- Lowest display surface of a glass cabinet, and the tie between its frame and its plinth. White on top, with no fixings showing there.
- Datum: centre of the underside. Rails' inner faces stand 238 mm away on all four sides; corner blocks cut across the diagonals at 326.6 mm.
- It lies on 2.5 mm flanges that reach in to 220.5 mm. Screws of 3.5 x 12 come up through them at (±150, ±226.5) and (±226.5, ±150).
- Screws of 3.5 x 35 come up through 22 mm plinth cleats at (±196, ±140).
- Two 1.5 mm lamp leads pass beneath it, from the plinth's inside at about (192, 192) to the corner block at (231, 231).
- Carries 10 kg of goods anywhere. Dry shop.
- 500 a year.

MDF of 18 mm, routed from below and painted white, gives a flat top and holds screws without inserts. As a strip between opposite flanges it sees 98 x 441 / 4 / 25,600 = 0.4 MPa under 10 kg, so screw depth settles the thickness, not strength.

The long screws enter 13 mm. All pilot holes are 14 mm deep, which leaves 4 mm of board and a clean top.

The outline is 474 mm square, 1 mm clear of the rails. Its corners are cut off to stay 1 mm clear of the corner blocks.

The lamp leads need a way past the flanges, so a groove 5 mm wide and 4 mm deep runs along one diagonal and out at the corner. All the work is on one face, so the board is never turned over on the router.

The model, in OpenSCAD:

```openscad
// Deck.

$fn = 96;

WIDTH = 500;
HALF = WIDTH / 2;
RAIL_T = 12;
PANEL_SCREW = 23.5;
PANEL_PITCH = 300;
POST_FACE = 27;  // inner face, along the diagonal
WIRE_WAY = 5;
PLINTH = 450;
BOARD = 18;
PANEL_ROOM = 1;
CLEAT = 22;
DECK_PITCH = 280;
PILOT = 2.5;
PILOT_L = 14;
GROOVE_D = 4;
PANEL = WIDTH - 2 * (RAIL_T + PANEL_ROOM);
INSIDE = PLINTH - 2 * BOARD;
CLEAT_X = (INSIDE - CLEAT) / 2;
// ends of the wire groove
WIRE_OUT = HALF - POST_FACE / sqrt(2);
WIRE_UP = INSIDE / 2 - 15;
eps = 0.01;

// Pilot holes at the corners of a rectangle.
module pilots(dx, dy) {
    for (x = [-dx / 2, dx / 2], y = [-dy / 2, dy / 2])
        translate([x, y, -eps])
            cylinder(d = PILOT, h = PILOT_L + eps);
}

// A square whose corners clear the corner blocks.
module panel() {
    chamfer = (POST_FACE + PANEL_ROOM) * sqrt(2) - (WIDTH - PANEL);
    linear_extrude(BOARD)
        hull() {
            square([PANEL, PANEL - 2 * chamfer], center = true);
            square([PANEL - 2 * chamfer, PANEL], center = true);
        }
}

module groove() {
    translate([0, 0, -eps])
        linear_extrude(GROOVE_D + eps)
            hull()
                for (p = [WIRE_UP, WIRE_OUT])
                    translate([p, p])
                        circle(d = WIRE_WAY);
}

difference() {
    panel();
    pilots(2 * CLEAT_X, DECK_PITCH);
    pilots(PANEL_PITCH, WIDTH - 2 * PANEL_SCREW);
    pilots(WIDTH - 2 * PANEL_SCREW, PANEL_PITCH);
    groove();
}
```
